- Clamps the pump motor's brass carrier into the plastic lid of a pool robot's motor unit, under water.
- Datum: the pump's axis, with z = 0 at the lid's flat top, where the nut bears.
- Carrier: brass, M30 × 1.5 outside thread from z 0.4 to z 11.
- Lid: glass-filled plastic, with a hole 30.3 mm across; flat out to 55.9 mm.
- Above: a propeller starts at z 15 and draws water in from all sides, so the way to it should stay open.
- It holds about 0.9 kg and keeps a 30 × 2 mm O-ring pressed shut. It is tightened once with a spanner, before anything is fitted round it, and with thread lock, so that the pump's shaking can't work it loose.
- Chlorinated water, always wet.
- 20,000 a year.

The carrier is brass, so the nut is too: unlike metals touching in pool water would corrode. C360 also turns quickly, and a slice of hexagon bar needs only facing, chamfering, boring and threading. Chlorinated water can attack this brass, so it needs a soak test.

The hexagon is 46 mm across flats, a common spanner size for M30. Its corners reach 53.1 mm and stay on the lid's flat. The wide face spreads the clamping force over the plastic without a separate washer.

Height is kept to 5 mm. The carrier's thread starts 0.4 mm up, so 4.6 mm engage, about three turns, which is ample for a 0.9 kg motor and an O-ring. Ten millimetres stay open below the propeller for the water.

Both faces are chamfered at 30° down to 50 mm. The corners then can't dig into the plastic, and the nut can go on either way up.

The part in CadQuery (millimetres):

```python
"""Carrier nut."""

from math import radians, sqrt, tan
import cadquery as cq

CARRIER_THREAD = 30
NUT_AF = 46
NUT_H = 5
NUT_FACE, NUT_BEVEL = 50, 30

# M30 x 1.5
bore, face, bevel = CARRIER_THREAD / 2, NUT_FACE / 2, 2 * tan(radians(NUT_BEVEL))
envelope = (
    cq.Workplane("XZ")
    .polyline([
        (bore, 0),
        (face, 0),
        (face + 2, bevel),
        (face + 2, NUT_H - bevel),
        (face, NUT_H),
        (bore, NUT_H),
    ])
    .close()
    .revolve(360, (0, 0), (0, 1))
)
nut = cq.Workplane("XY").polygon(6, 2 * NUT_AF / sqrt(3)).extrude(NUT_H).intersect(envelope)

result = nut
```
